In the launch box, spring plungers in a satellite's rail ends are pushed in. They tell the satellite that it is still aboard, and later help push it out. Depths run inward from the rail's end face, in mm.
- Free, the nose stands 2 out; pressed, it sinks flush, with 0.3 more travel.
- It slides in a bronze guide, bore 2.5, whose inner end is at depth 4. The guide must stop it from leaving.
- The room behind the guide is 4.3 across, to depth 7.8.
- Beyond it the bore is 3.3 across. There a spring, 2.3 inside diameter, stands on a floor at depth 15 and pushes with 1.2 to 2 N.
- A 2.2 hole continues inward. In two of the four places a switch button waits at depth 18.
- Vacuum, no grease. Eight a year.

One turned pin does it all: nose, stop, spring seat and switch rod. It is 20 mm long, from 2 mm outside the rail to the switch button at 18 mm.

The nose is 2.45 mm across, giving 0.05 mm of clearance in the guide. A 4 mm flange, 1.5 mm thick, rests against the guide's inner end. Pressed in, it meets the floor of its room after 7.8 − 5.5 = 2.3 mm, which protects the switch. The spring bears on the flange's back, and a 2 mm tail guides it from inside. Both ends have 0.3 mm chamfers.

Stainless 303 machines freely and runs dry against bronze; passivating cleans its surface. The tail is slender, so it is finished in short lengths while thick bar still backs it.

CAD program (FreeCAD, mm):

```python
"""Plunger, free. z = 0 is the rail's end face and z points outward, so depths are negative."""

import FreeCAD as App
import Part
from FreeCAD import Vector

LEAD_IN = 0.3
NOSE = 2
NOSE_D = 2.5
FLANGE_D = 4
FLANGE = 1.5
TAIL_D = 2
TAIL_END = 18
GUIDE = 4
RUN = 0.05
PLUNGER_PROFILE = [
    (0, NOSE), ((NOSE_D - RUN) / 2 - LEAD_IN, NOSE), ((NOSE_D - RUN) / 2, NOSE - LEAD_IN), ((NOSE_D - RUN) / 2, -GUIDE),
    (FLANGE_D / 2, -GUIDE), (FLANGE_D / 2, -GUIDE - FLANGE), (TAIL_D / 2, -GUIDE - FLANGE),
    (TAIL_D / 2, LEAD_IN - TAIL_END), (TAIL_D / 2 - LEAD_IN, -TAIL_END), (0, -TAIL_END),
]

points = [Vector(x, 0, z) for x, z in PLUNGER_PROFILE]
profile = Part.Face(Part.makePolygon(points + points[:1]))

result = profile.revolve(Vector(0, 0, 0), Vector(0, 0, 1), 360)
Part.show(result)
```
